Design the gear that turns a forklift's steered drive wheel through ±90°. It sits between the wheel's gearbox below and a slewing bearing above, whose faces are 28 mm apart. The gearbox has a centring spigot, 70 mm in diameter and 4 mm high, with the traction motor's shaft passing through it. The bearing's inner ring has a 90 mm bore and an outside diameter of 147 mm; the ring around it stands still. Seven M8 bolts pass through everything on a 56 mm radius, at 0, 60, 120, 150, 180, 240 and 300°, and two 8 mm slotted spring pins (ISO 8752) enter the gearbox on the same radius at 90 and 270°. The driving pinion has 18 teeth of module 2.5, is 135 mm off the axis, and covers heights 2 to 28 mm above the gearbox. Peak torque is 720 N·m. 120 a year.

A centre distance of 135 mm with an 18-tooth pinion of module 2.5 fixes 90 teeth, a 5:1 reduction. The blank is turned from 42CrMo4 and hobbed, and the teeth are then induction hardened. At 720 N·m the tooth force is 6.4 kN; over the 23 mm of shared face that is a nominal 250 MPa at the root.

The toothed rim is 25 mm high, while the hub rises to 28 mm and narrows to a 70 mm radius at the top. Only the hub touches the bearing, and only its turning inner ring.

The bore fits the gearbox's spigot, and a 4 mm spigot on top enters the bearing's 90 mm bore, so the gear centres all three. Both are ground after hardening. The bolt holes are 9 mm clearance holes; the two 8 mm pin holes pass the torque on, at 6.4 kN a pin even without friction under the bolts. They are drilled to H12, as the spring pins give to the holes' scatter and leave the centring to the spigots.

CAD program (build123d, mm):

```python
"""Ring gear."""

import math
from build123d import *

def around(r, count, first=0):
    return [(r * math.cos(math.radians(first + 360 * k / count)), r * math.sin(math.radians(first + 360 * k / count))) for k in range(count)]


clear = {3: 3.4, 4: 4.5, 5: 5.5, 6: 6.6, 8: 9, 10: 11, 12: 13.5, 16: 17.5}
lead_in = 0.5
running = 0.04
case_top = 292
ring_face = 25
slew_z = 320
slew_bore = 90
pilot = 4
module = 2.5
ring_teeth = 90
backlash = 0.15
case_pilot = 70
race_holes = around(56, 12)
stool_bolts = [*race_holes[::2], race_holes[5]]
ring_dowels = race_holes[3::6]
ring_dowel_d = 8
CUT = Mode.SUBTRACT
SIGN = {"x": 1, "y": -1, "z": 1}


def plane(axis, level):
    """The sketch plane square to an axis: (y, z) on x, (x, z) on y, (x, y) on z."""
    return {"x": Plane.YZ, "y": Plane.XZ, "z": Plane.XY}[axis].offset(SIGN[axis] * level)


def point(axis, level, spot):
    u, v = spot
    return {"x": (level, u, v), "y": (u, level, v), "z": (u, v, level)}[axis]


def pull(sketch, axis, start, end, mode=Mode.ADD):
    extrude(sketch.sketch, amount=abs(end - start), dir=point(axis, math.copysign(1, end - start), (0, 0)), mode=mode)


def outline(corners):
    """A face inside corners (u, v) or (u, v, radius)."""
    with BuildSketch(mode=Mode.PRIVATE) as face:
        with BuildLine():
            Polyline([c[:2] for c in corners], close=True)
        make_face()
        for u, v, *radius in corners:
            if radius:
                fillet(face.vertices().sort_by_distance((u, v, 0))[0], radius[0])
    return face.sketch


def rounds(axis, spots, d, start, end, mode=Mode.ADD):
    with BuildSketch(plane(axis, start)) as sketch:
        with Locations(*spots):
            Circle(d / 2)
    pull(sketch, axis, start, end, mode)


def holes(axis, spots, d, start, end):
    rounds(axis, spots, d, start, end, CUT)


def turned(corners, axis=Axis.Z, mode=Mode.ADD):
    """Revolves corners (radius, length), each with a third size if it is rounded."""
    across = axis.direction.cross(Vector(0, 1, 0)) if abs(axis.direction.Y) < 0.5 else Vector(1, 0, 0)
    with BuildSketch(Plane(axis.position, across, across.cross(axis.direction))) as sketch:
        add(outline(corners))
    revolve(sketch.sketch, axis, mode=mode)


def gear_teeth(teeth, start, end):
    """Involute teeth of 20 degrees, the first on +x."""
    r, pressure = module * teeth / 2, math.radians(20)
    base, root, tip = r * math.cos(pressure), r - 1.25 * module, r + module
    involute = lambda at: math.tan(a := math.acos(min(base / at, 1))) - a
    half = lambda at: (math.pi * module / 2 - backlash) / (2 * r) + involute(r) - involute(at)
    spot = lambda at, angle: (at * math.cos(angle), at * math.sin(angle))
    low, step = max(base, root), 2 * math.pi / teeth
    radii = [low + (tip - low) * (k / 4) ** 1.5 for k in range(5)]
    with BuildSketch(Plane.XY.offset(start)) as sketch:
        with BuildLine():
            for k in range(teeth):
                for side in (-1, 1):
                    Spline([spot(at, k * step + side * half(at)) for at in radii])
                    if low > root:
                        Line(spot(root, k * step + side * half(low)), spot(low, k * step + side * half(low)))
                ThreePointArc(*[spot(tip, k * step + side * half(tip)) for side in (-1, 0, 1)])
                ThreePointArc(spot(root, k * step + half(low)), spot(root, (k + 0.5) * step), spot(root, (k + 1) * step - half(low)))
        make_face()
    pull(sketch, "z", start, end)


boss, spigot = slew_z - case_top, (slew_bore - running) / 2
with BuildPart() as part:
    gear_teeth(ring_teeth, 0, ring_face)
    turned([(0, 0), (76, 0), (76, ring_face), (70, boss), (spigot, boss), (spigot, boss + pilot - lead_in), (spigot - lead_in, boss + pilot), (0, boss + pilot)])
    turned([(0, 0), (case_pilot / 2 + lead_in, 0), (case_pilot / 2, lead_in), (case_pilot / 2, boss + pilot), (0, boss + pilot)], mode=CUT)
    holes("z", stool_bolts, clear[8], 0, boss)
    holes("z", ring_dowels, ring_dowel_d, 0, boss)

result = part.part
```
